This is the right half of a jib's enclosed trolley track; the left half meets it on the centre plane, along the roof. Four 94 mm wheels run inside, two on each half, covering 10.5 to 26 mm from the centre plane and carrying about 0.94 kN each. Guide rollers of 19 mm need a slot whose edge lies 11 mm from that plane. Sprung pads press on the roof, 97 mm above the running surface. The half runs 2,726 mm outward from a welded root plate. A tie lug is welded on the roof 1,976 mm from the root, and the trolley may stand 610 mm beyond it, where the whole track bends with 2.3 kN·m. M8 bolts for two end stops pass through the roof 16 mm from the centre plane, at 351 and 2,711 mm from the root. We need 150 a year for dusty halls.

An open half can be folded from strip, because the brake's punch can get in and out; a closed track would trap it. I use 4 mm S355, laser-cut and folded twice.

The half is 35 mm wide and 105 mm high outside, which gives the 97 mm inside. The lip reaches back to 11 mm from the centre plane. With a 4 mm inside bend radius it stays flat out to 27 mm, so the wheel's tread, which ends at 25 mm where its chamfer begins, stays off the bend even with the guide rollers' 1.5 mm of side play.

The wheel load acts 12.75 mm from the web. Spread over about 40 mm of lip, it gives 935 × 12.75 / 107 = 112 MPa. The complete 70 × 105 mm section has a modulus of about 30,000 mm³, so 2.3 kN·m makes 77 MPa.

The two 9 mm stop holes are drilled after welding, when both halves have settled.

The model, in OpenSCAD:

```openscad
// Track right.

$fn = 96;

RADIUS_MIN = 550;
TRACK_W = 70;
TRACK_H = 105;
TRACK_T = 4;
TRACK_BEND = 4;
TRACK_SLOT = 22;  // set by a spacer bar in the welding jig; rollers and wheels have 3 to spare
BOOM_L = 2800;
MOUNT_X = 52;
MOUNT_T = 12;
ROOT_T = 10;
STOP_L = 30;
STOP_SCREW_Y = 16;
STOP_SCREW_D = 9;
TRACK_X = MOUNT_X + MOUNT_T + ROOT_T;
TRACK_L = BOOM_L - TRACK_X;
TROLLEY_L = 190;
BUFFER_H = 15;
INNER_STOP_X = RADIUS_MIN - TROLLEY_L / 2 - BUFFER_H - STOP_L;
STOP_SCREW_XS = [INNER_STOP_X + STOP_L / 2, BOOM_L - STOP_L / 2];
eps = 0.01;

// The outline of the channel, moved in by inset; both bends keep their centres.
module outline(inset, over = 0) {
    r = TRACK_BEND + TRACK_T;
    hull() {
        for (z = [r, TRACK_H - r])
            translate([-TRACK_W / 2 + r, z])
                circle(r - inset);
        translate([-TRACK_SLOT / 2, inset])
            square([TRACK_SLOT / 2 + over, TRACK_H - 2 * inset]);
    }
}

// The section, in y and z, of the folded sheet.
module track_section() {
    difference() {
        outline(0);
        outline(TRACK_T, eps);
        // half of the slot between the lower flanges
        translate([-TRACK_SLOT / 2, -eps])
            square([TRACK_SLOT / 2 + eps, TRACK_T + 2 * eps]);
    }
}

difference() {
    rotate([90, 0, 90])
        linear_extrude(TRACK_L)
            track_section();

    // stop screws
    for (x = STOP_SCREW_XS)
        translate([x - TRACK_X, -STOP_SCREW_Y, TRACK_H - 2 * TRACK_T])
            cylinder(d = STOP_SCREW_D, h = 2 * TRACK_T + eps);
}
```
